A jack's hollow screw must rise without turning. This part ties it to four guides, and carries the motor that turns the load plate above. Positions are from the screw's axis.

- Screw: a flange rests on this part, with a 163 mm pilot below it and eight M6 threads on a 184 mm circle, starting 22.5° from x.
- Guide shafts: 19.05 mm, at (±105, ±165), each with an M8 thread in its top end.
- Reducer: hangs below at (0, -200); 60 mm pilot, four M6 threads on a 70 mm circle at 45° to x, 30 mm pinion hub passing upward.
- Lift drive: the pinion that turns the screw's nut, 72 mm across, stands below at (0, 165). At the bottom of the stroke its end washer is 2.7 mm under this part.
- M12 × 1 sensor at (-74, -128); a switch flag on two M5 screws at (63, 150) and (63, 175).
- Torque to the guides: 174 N m at the screw's peak, 300 N m when the load plate's motor pulls hardest. The payload does not pass through here.
- The reducer's pinion must keep its distance from the axis. Needed: 200 a year.

With no payload to carry, the plate only holds things in position. The peak torque reaches each guide as 300 / (4 × 0.196) = 383 N. I take 9.53 mm S355, mainly for the depth that the seats need.

The outline is laser-cut: a 256 × 376 mm rectangle with 23 mm corners centred on the guides, and a 90 mm wide tongue out to the reducer. A notch 84 mm wide opens the opposite end above the lift drive's pinion, and the long sides are waisted.

The screw's hole, the guides' seats and the reducer's seat are then cut in one holding, because the guides bind if their pitch is out and the gears need their centre distance. Each shaft end sits 3 mm deep in its own recess, so side force goes into the recess's wall and not into the M8 screw. The reducer's recess is 3.5 mm deep, with a 34 mm hole for the hub.

The model, in CadQuery:

```python
"""Lift plate. Keeps the screw from turning, through the four guide shafts, and carries the slewing drive."""

from math import cos, radians, sin
import cadquery as cq

PLATE_T = 9.53
CLEAR = {3: 3.4, 4: 4.5, 5: 5.5, 6: 6.6, 8: 9, 10: 11}  # ISO 273 medium
RUNNING = 0.04
SCREW_PILOT = 163
FLANGE_CIRCLE = 184
LIFT_MODULE = 3
LIFT_TEETH = 88
LIFT_PINION = 22
LIFT_DRIVE_Y = LIFT_MODULE * (LIFT_TEETH + LIFT_PINION) / 2
OUTPUT = dict(body=80, pilot=60, circle=70, screw=6, collar=25, shaft=20, reach=38, key=6, hub=30, hole=34)  # the reducer's output side, its pinion's hub and the hole for that hub
GUIDE_X, GUIDE_Y, GUIDE_D, GUIDE_SUNK = 105, 165, 19.05, 3  # 3/4 in ground shafting
FLAG_X = 63
FLAG_SCREWS = (150, 175)
SLEW_MODULE = 2.5
SLEW_TEETH = 140
SLEW_PINION = 20
SLEW_DRIVE_Y = -SLEW_MODULE * (SLEW_TEETH + SLEW_PINION) / 2
ZERO_R = 148
ZERO_ANGLE = 240


def polar(r, angle):
    return r * cos(radians(angle)), r * sin(radians(angle))


def circle_of(d, count, start=0):
    return [polar(d / 2, start + 360 * k / count) for k in range(count)]


def corners(x, y):
    return [(i * x, j * y) for j in (-1, 1) for i in (-1, 1)]


def rounded(at, w, h, r):
    """A block of the plate's thickness with rounded corners."""
    return (
        cq.Workplane("XY")
        .center(*at)
        .box(w, h, PLATE_T, centered=(True, True, False))
        .edges("|Z")
        .fillet(r)
    )


GUIDES = corners(GUIDE_X, GUIDE_Y)

plate = (
    rounded((0, 0), 2 * GUIDE_X + 46, 2 * GUIDE_Y + 46, 23)
    .union(rounded((0, SLEW_DRIVE_Y + 20), 90, 124, 20))
    .cut(rounded((0, LIFT_DRIVE_Y + 20), 84, 124, 16))
)
for s in (-1, 1):
    plate = plate.cut(rounded((s * (GUIDE_X + 60), 0), 110, 200, 20))

plate = (
    plate.edges("|Z")
    .filter(lambda e: abs(abs(e.Center().y) - GUIDE_Y - 23) < 0.01 and abs(e.Center().x) < 50)
    .fillet(5)
)

plate = (
    plate.copyWorkplane(cq.Workplane("XY"))
    .pushPoints([(0, 0)]).circle(SCREW_PILOT / 2).cutThruAll()
    .pushPoints(circle_of(FLANGE_CIRCLE, 8, 22.5)).circle(CLEAR[6] / 2).cutThruAll()
    .pushPoints(GUIDES).circle(CLEAR[8] / 2).cutThruAll()
    .pushPoints([(FLAG_X, y) for y in FLAG_SCREWS]).circle(5 / 2).cutThruAll()
    .pushPoints([polar(ZERO_R, ZERO_ANGLE)]).circle(12 / 2).cutThruAll()
    .pushPoints(GUIDES).circle((GUIDE_D + RUNNING) / 2).cutBlind(GUIDE_SUNK)
)

# The pilot recess in the plate's underside, the shaft's hole and the four screw holes.
plate = (
    plate.copyWorkplane(cq.Workplane("XY", origin=(0, SLEW_DRIVE_Y, 0)))
    .pushPoints([(0, 0)]).circle(OUTPUT["pilot"] / 2).cutBlind(3.5)
    .pushPoints([(0, 0)]).circle(OUTPUT["hole"] / 2).cutThruAll()
    .pushPoints(circle_of(OUTPUT["circle"], 4, 45)).circle(CLEAR[OUTPUT["screw"]] / 2).cutThruAll()
)

result = plate
```
